The body of a greenhouse robot (20 a year, humid air) closes the chassis above and on both sides: 2,000 mm long, 700 wide, top 380 and skirt 70 above the floor; a lift pulls lengthwise on it with 2.8 kN. From mid-length, the sides take at (x,z) rail-axle bearings with 50 mm spigots (±888,103) and M6 33 fore and aft, castors needing 212×150 (±530,0), bumper M6 (±330,177) (±750,177), bumper leads (−680,177 near; 680,177 far), 22 mm far-side controls (−85,290) (495,290) (800,290), and a nose rising 45° from z 280, its seam at x −870. The top passes at (x,y) a ram (95 to 345,±40), cables (−660 to −548,±180), batteries 306×336 (753,0), a 70 mm oil filler plug (−174,−135) and leads in 16 mm grommets (633,±184) (957,0) and in a bare 16 mm hole under the height encoder (300,72); it takes M8 (−310,±150) (15,±150) (535,±150), M6 (−770,±208) (−615,±208) (−820,±100) (753,±184) (780,−215), M4 (957,±22) (300,54) (300,90).

Top and sides are one sheet of 3 mm S235 with two long bends, so no seam runs along the top's long edges, where water drips. The flat blank is about 1.35 × 2 m and comes off the laser with its openings cut.

The skirt ends 70 mm above the floor, but the axle bearings sit at 103. A lobe of 58 mm radius hangs down round each, to 45 mm above the floor, and leaves metal round the 50.3 mm spigot hole and its two bolts. The castor notches are 212 mm wide, with 4 mm corners.

At the nose the sides follow the 45° slope and the top stops at the seam, where the nose plate is welded on. Ahead of the seam the sides end at z 369, just below the bend, but the underside of the 3 mm nose plate, which lies between them, is at 377. Left open, this would be a hole 8 mm high and about 37 mm long at each upper corner, where water gets in. So a 3 mm filler plate stands on each side's edge there, 11 mm high, 41 mm long at its foot and 30 mm at its top, and is welded in with the nose. The battery opening is 309 × 339 mm, which leaves 1.5 mm all round for lifting the batteries out. The two holes beside it are 8.7 mm, for clinch nuts, because nobody can hold a nut there once the batteries are in. Powder coat follows welding.

CAD program (build123d, mm):

```python
"""Hull. Top and both sides in one folded sheet, with a filler plate at each upper nose corner."""

from build123d import *

Y = Vector(0, 1, 0)
Z = Vector(0, 0, 1)
CUT = Mode.SUBTRACT
SIDES = (-1, 1)
CLEAR = {3: 3.4, 4: 4.5, 5: 5.5, 6: 6.6, 8: 9}
CLINCH_HOLE = {4: 5.4, 6: 8.7}
HULL_X, HULL_Y, HULL_TOP, SKIRT = 1000, 350, 380, 70
HULL_T, HULL_R = 3, 6
INSIDE_Y, UNDER_TOP = HULL_Y - HULL_T, HULL_TOP - HULL_T
NOSE_SLOPE, NOSE_SEAM = 100, -870
NOTCH_W, NOTCH_TOP, LOBE_R = 212, 150, 58
BULKHEAD_T = 3
BULKHEAD_X = (-589, -404, -241, 401, 586)
NOSE_WALL, CASTOR_WALL, SWING_WALL, RAM_WALL, BATTERY_WALL = BULKHEAD_X
BUMPER_Z = 177
SIDE_BUMPER_SCREWS = (-750, -330, 330, 750)
SIDE_BUMPER_LEAD = 680
RAM_SLOT, LOOM_SLOT = (95, 345, 40), (-660, -548, 180)  # from x, to x, half width
SCANNER_X = 957
SCANNER_SCREWS = 22
KNOB_AT, ISOLATOR_AT, RELEASE_AT = (-85, 290), (495, 290), (800, 290)  # hand lowering, battery isolator and brake release on the far skirt
EARTH_AT = (780, -215)
CASTOR_X = 530
AXLE_X = 888
AXLE_Z = 103
CARTRIDGE_D = 50
CARTRIDGE_BOLTS = 33
BATTERY, BATTERY_X, BATTERY_Y, POLES = (306, 168, 211), 753, 84, 240
BAR_Y = 184
GROMMET_D = 16
PACK_MIDDLE = 64
FILLER_Y = -135
FILLER_HOLE = 70
PACK_X = SWING_WALL + BULKHEAD_T + PACK_MIDDLE
FOOTING_X = (-310, 15, 535)
FOOTING_BOLTS = 150
ENCODER_AT = (300, 72)
SILL_SCREWS = [(x, y) for x in (-770, -615) for y in (-208, 208)]
PANEL_HOLE = 22.5
CONTROLLER_SCREWS = [(-820, -100), (-820, 100)]


def outline(points, plane=Plane.XY, radius=0):
    """A closed sketch through the points, its corners rounded if a radius is given."""
    with BuildSketch(plane) as sketch:
        Polygon(*points, align=None)
        if radius:
            fillet(sketch.vertices(), radius)
    return sketch.sketch


def folded(points, thickness, radius, plane):
    """The section of a sheet whose outside runs clockwise through the points."""
    with BuildSketch(plane) as sketch:
        with BuildLine():
            FilletPolyline(*points, radius=radius + thickness)
            offset(amount=thickness, side=Side.RIGHT)
        make_face()
    return sketch.sketch


def block(xs, ys, zs, mode=Mode.ADD, radius=0):
    """A block between the given limits, its upright edges rounded if a radius is given."""
    (x0, x1), (y0, y1), (z0, z1) = sorted(xs), sorted(ys), sorted(zs)
    extrude(outline([(x0, y0), (x1, y0), (x1, y1), (x0, y1)], Plane.XY.offset(z0), radius), z1 - z0, dir=Z, mode=mode)


def about(width, middle=0):
    return middle - width / 2, middle + width / 2


def rods(d, starts, way, length, mode=Mode.ADD):
    """Round bosses that run from each start along the way."""
    with Locations(*[Plane(start, z_dir=way).location for start in starts]):
        Cylinder(d / 2, length, align=(Align.CENTER, Align.CENTER, Align.MIN), mode=mode)


def holes(d, starts, way, depth):
    rods(d, starts, way, depth, CUT)


fold = HULL_TOP - HULL_R - HULL_T - 2
with BuildPart() as hull:
    extrude(folded([(-HULL_Y, 0), (-HULL_Y, HULL_TOP), (HULL_Y, HULL_TOP), (HULL_Y, 0)], HULL_T, HULL_R, Plane.YZ), HULL_X, both=True)
    with BuildSketch(Plane.XZ):
        Polygon((-HULL_X, SKIRT), (HULL_X, SKIRT), (HULL_X, HULL_TOP + 1), (NOSE_SEAM, HULL_TOP + 1), (NOSE_SEAM, fold),
                (-HULL_X + NOSE_SLOPE - HULL_TOP + fold, fold), (-HULL_X, HULL_TOP - NOSE_SLOPE), align=None)
        with Locations(*[(s * AXLE_X, AXLE_Z) for s in SIDES]):
            Circle(LOBE_R)
            Circle(CARTRIDGE_D / 2 + 0.15, mode=CUT)
        with Locations(*[(s * CASTOR_X, 0) for s in SIDES]):
            RectangleRounded(NOTCH_W, 2 * NOTCH_TOP, 4, mode=CUT)
    extrude(amount=HULL_Y + 1, both=True, mode=Mode.INTERSECT)
    for s in SIDES:  # filler plates between the sides' edges and the nose plate, welded in with the nose
        extrude(outline([(-HULL_X + NOSE_SLOPE - HULL_TOP + fold, fold), (NOSE_SEAM, fold), (NOSE_SEAM, HULL_TOP), (-HULL_X + NOSE_SLOPE, HULL_TOP)],
                        Plane.XZ.offset(s * HULL_Y)), HULL_T, dir=s * Y)
    holes(CLEAR[6], [(s * AXLE_X + k * CARTRIDGE_BOLTS, -HULL_Y, AXLE_Z) for s in SIDES for k in SIDES], Y, 2 * HULL_Y)
    holes(CLEAR[6], [(x, -HULL_Y, BUMPER_Z) for x in SIDE_BUMPER_SCREWS], Y, 2 * HULL_Y)
    holes(9, [(s * SIDE_BUMPER_LEAD, s * INSIDE_Y - HULL_T, BUMPER_Z) for s in SIDES], Y, 2 * HULL_T)
    holes(PANEL_HOLE, [(x, INSIDE_Y, z) for x, z in (KNOB_AT, ISOLATOR_AT, RELEASE_AT)], Y, HULL_T)
    top = (UNDER_TOP, HULL_TOP)
    for x0, x1, half in (RAM_SLOT, LOOM_SLOT, (*about(BATTERY[0] + 3, BATTERY_X), BATTERY_Y + BATTERY[1] / 2 + 1.5)):
        block((x0, x1), (-half, half), top, CUT, 4)
    through = [(CLEAR[6], SILL_SCREWS), (GROMMET_D, [(BATTERY_X - POLES / 2, s * BAR_Y) for s in SIDES]), (CLINCH_HOLE[6], [(BATTERY_X, s * BAR_Y) for s in SIDES]),
               (CLEAR[6], [*CONTROLLER_SCREWS, EARTH_AT]), (FILLER_HOLE, [(PACK_X, FILLER_Y)]),
               (CLEAR[8], [(x, s * FOOTING_BOLTS) for x in FOOTING_X for s in SIDES]),
               (CLEAR[4], [(SCANNER_X, s * SCANNER_SCREWS) for s in SIDES]), (GROMMET_D, [(SCANNER_X, 0), ENCODER_AT]),
               (CLEAR[4], [(ENCODER_AT[0], ENCODER_AT[1] + s * 18) for s in SIDES])]
    for d, spots in through:
        holes(d, [(x, y, UNDER_TOP) for x, y in spots], Z, HULL_T)

result = hull.part
```
